One trailing arm, to let the rear caster of a 6 kg indoor robot rise and fall. Datum: its pivot; sizes in mm, rearwards and up.

- Pivot: a 5 mm pin between walls 46 apart.
- Caster: swivel axis 64 back. Its stem runs in a flanged bush, 12 outside and 12 long, flange 16 × 2, whose lower face is at 8. The fork below is 42 across and turns fully, its shoulder at 4.
- Spring: 12 outside, 9.6 inside, standing 40 back at height 14 and pushing down with 19 N.
- Upper stops: above the swivel, 14 to 23 either side of centre; they meet a flat at height 14 when the arm is 13° up.
- Lower stop: a face 16 wide, 5 behind the pivot, from height 15 upward, to be met at 4° down.
- Roller load: 11 N at 72 back; up to 59 N, on the upper stops, if the robot leans back.

The arm has to pass over a fork that turns beneath it, so it is cranked. A 12 mm hub sits on the pin, and a web rises from it to a plate 40 wide and 6 thick above the fork.

At the plate's front the roller's 11 N acts 31 mm away: 11 × 31 / 240 = 1.4 MPa, low for PA12. The 59 N case goes almost straight into the stops, because the plate's flat top meets them beside the bush.

A horn 16 wide and 8 thick stands 20 above the pivot and meets the lower stop when the robot is lifted. A tapered pip, 9 at its foot, centres the spring.

A boss 20 across surrounds the bush, with a recess below for its flange. Sintering isn't accurate enough for a press fit or a pivot, so both bores are drilled afterwards, to 11.9 and 5.1. Sintered at these sizes, a bore that came out wide would leave the drill nothing to cut, so the model has them at 11 and 4.5: the drill widens them by 0.9 and 0.6. The hub is 45.4 long, leaving 0.6 between the walls.

The model, in CadQuery:

```python
"""Caster arm. Its origin is on its pivot. The horn above the pivot is its lower stop."""

import cadquery as cq

REAR_CASTER_Y = 136
FORK_TOP = 35
WELL_D = 46
CASTER_BUSH = (8, 12, 12, 16, 2)  # bore, outside, length, flange, its thickness
NYLON_PRESS = 0.1
WELL_TOP = FORK_TOP + CASTER_BUSH[4]
BUSH_TOP = FORK_TOP + CASTER_BUSH[2]
SWING_AT = (72, 27)
SWING_W, SWING_HUB_D, SWING_TOP, SWING_HORN = 40, 12, 41, (16, 8, 20)
SWING_BORE = 5.1
DRILL_STOCK = (0.9, 0.6)  # left across the bush's bore and the pivot's, which are drilled to size after sintering
CASTER_SPRING_Y, SPRING_PIP = 112, (9, 2.5)


def rounds(at, d, height):
    """A boss or hole that stands on a point."""
    return cq.Workplane("XY", origin=at).circle(d / 2).extrude(height)


def lead_in(at, d, way, size=0.4):
    """A chamfer at the mouth of a bore that runs from a point along way."""
    return cq.Solid.makeCone(d / 2 + size, d / 2 - size, 2 * size, cq.Vector(*at), cq.Vector(*way))


def spring_pip(at):
    return cq.Solid.makeCone(SPRING_PIP[0] / 2, SPRING_PIP[0] / 2 - 1, SPRING_PIP[1], cq.Vector(*at), cq.Vector(0, 0, 1))


reach, hub = REAR_CASTER_Y - SWING_AT[0], WELL_D - 0.6
under, seat, top, boss = (z - SWING_AT[1] for z in (FORK_TOP, WELL_TOP, SWING_TOP, BUSH_TOP))
knee, root = reach - WELL_D / 2, SWING_HUB_D / 2 - 1

arm = cq.Workplane("YZ").circle(SWING_HUB_D / 2).extrude(hub / 2, both=True).edges("%CIRCLE").chamfer(0.5)
web = (
    cq.Workplane("YZ", origin=(-SWING_W / 2, 0, 0))
    .polyline([(0, -root), (knee, 0), (knee, under), (reach, under), (reach, top), (knee - 9, top), (0, root)])
    .close()
    .extrude(SWING_W)
)
horn = cq.Workplane("XY").box(*SWING_HORN, centered=(True, True, False))
arm = (
    arm.union(web)
    .union(rounds((0, reach, under), SWING_W, top - under))
    .union(rounds((0, reach, top), CASTER_BUSH[1] + 8, boss - top))
    .union(horn)
    .union(cq.Workplane(obj=spring_pip((0, CASTER_SPRING_Y - SWING_AT[0], top))))
    .cut(rounds((0, reach, under), CASTER_BUSH[3] + 1, seat - under))
    .cut(rounds((0, reach, seat), CASTER_BUSH[1] - NYLON_PRESS - DRILL_STOCK[0], boss - seat))
    .cut(cq.Workplane(obj=lead_in((0, reach, seat), CASTER_BUSH[1], (0, 0, 1))))
    .cut(cq.Workplane("YZ").circle((SWING_BORE - DRILL_STOCK[1]) / 2).extrude(hub / 2, both=True))
)
for side in (1, -1):
    arm = arm.cut(cq.Workplane(obj=lead_in((side * hub / 2, 0, 0), SWING_BORE, (-side, 0, 0))))

result = arm
```
